At the left rear of a tracked pool cleaner a wheel must guide the track while turning freely on the end of a roller that follows the other track; 30,000 are made a year. Taking the track's inner edge as zero and counting outward in mm, the roller offers a round journal of glass-filled PBT that narrows from 18 at −0.1 to 17.5 at 20, then an 8 spigot to 23, where a washer of 11 diameter is screwed on; the flange of the roller's own bush ends at −0.2 and must be kept from creeping out. The axle is 35.4 above the ground, and the track is 2.8 thick with 1.8 ribs outside and inner teeth at 9.2 pitch, 3 high and 22 long from its inner edge; the side frame's face stands at −1.5 beside both runs. The track's two runs pull with 15 N each, 93 in a jam; wheel and roller turn at 52 rpm, in opposite ways when the machine spins on the spot, in gritty, chlorinated water.

Wheel and journal slip on each other only when the machine steers, at up to 2 × 52 = 104 rpm. Acetal slides well on the PBT journal without grease, so the wheel needs no separate bearing. The pressure is small: even 186 N in a jam is 0.5 MPa over 18 × 20 mm. The bore has 0.3 mm of play at its mouth.

The pitch radius of 35.4 − 1.8 − 1.4 = 32.2 mm gives 22 grooves. A flange at the outer side closes their ends, so the track cannot walk off outward; inward, where the grooves are open, the side frame's face stops it after 1.5 mm.

The wheel is moulded as a rim and a hub joined by one 2.5 mm web near the outer face. The washer holds this web on the spigot with a little end play. The hub runs inward to 0.3 mm from the roller bush's flange and so keeps that bush in its seat. Recesses on both sides of the web keep the walls thin.

The part in CadQuery (millimetres):

```python
"""Idler wheel."""

import math
import cadquery as cq

WALL = 2.5
DRAFT = math.tan(math.radians(0.7))
TOOTH_PITCH = 9.2
REAR_TEETH = 22
TOOTH_ROOT, TOOTH_TIP = 4.6, 3
TRACK_Y = 161
TRACK_T = 2.8
TOOTH_H = 3
TOOTH_W = 22
REAR_R = REAR_TEETH * TOOTH_PITCH / (2 * math.pi)
WHEEL_IN = 2.2
WHEEL_FLANGE = TOOTH_W + 0.5
WHEEL_OUT = 24.5
JOURNAL_D = 18
BUSH_FLANGE = 1.3
REAR_SEAT_Y = 181
SPIGOT_D = 8
FRAME_Y = 157
REAR_HUB_Y = FRAME_Y + WALL + BUSH_FLANGE + 0.3


def polar(r, angle):
    return r * math.cos(math.radians(angle)), r * math.sin(math.radians(angle))


def post(z0, z1, d, d_end):
    return cq.Workplane(obj=cq.Solid.makeCone(d / 2, d_end / 2, z1 - z0, cq.Vector(0, 0, z0)))


def grooved_wheel(pitch_r, teeth):
    """A wheel as a solid, with a groove for each tooth of the track."""
    def rim(z):
        less, points = DRAFT * (WHEEL_FLANGE - z), []
        r = pitch_r - TRACK_T / 2 - less
        floor_r = r - TOOTH_H - 0.3
        mouth, floor = TOOTH_ROOT / 2 + 0.45 + less, TOOTH_TIP / 2 + 0.3 + less
        for k in range(teeth):
            for radius, across in [(r, -mouth), (floor_r, -floor), (floor_r, floor), (r, mouth)]:
                points.append(polar(radius, k * 360 / teeth + math.degrees(across / radius)))
        return points

    flange_d = 2 * pitch_r - TRACK_T + 0.1
    return (
        cq.Workplane("XY", origin=(0, 0, WHEEL_IN))
        .polyline(rim(WHEEL_IN)).close()
        .workplane(offset=WHEEL_FLANGE - WHEEL_IN)
        .polyline(rim(WHEEL_FLANGE)).close()
        .loft(ruled=True)
        .union(post(WHEEL_FLANGE, WHEEL_OUT, flange_d, flange_d - 0.6))
    )


web, hub = REAR_SEAT_Y - TRACK_Y + 0.2, REAR_HUB_Y - TRACK_Y
boss_d = JOURNAL_D + 4.4
bore_d = JOURNAL_D + 0.3

wheel = (
    grooved_wheel(REAR_R, REAR_TEETH)
    .cut(post(WHEEL_IN, web, 52, 51.4))
    .cut(cq.Workplane("XY", origin=(0, 0, web + WALL)).circle(51.4 / 2).extrude(WHEEL_OUT - web - WALL))
    .union(post(hub, web + 1, boss_d, boss_d + 2 * DRAFT * (web + 1 - hub)))  # it keeps the roller's bush in
    .cut(post(hub, web, bore_d, bore_d - 2 * DRAFT * (web - hub)))
    .cut(cq.Workplane("XY").circle((SPIGOT_D + 0.3) / 2).extrude(WHEEL_OUT))
)

result = wheel
```
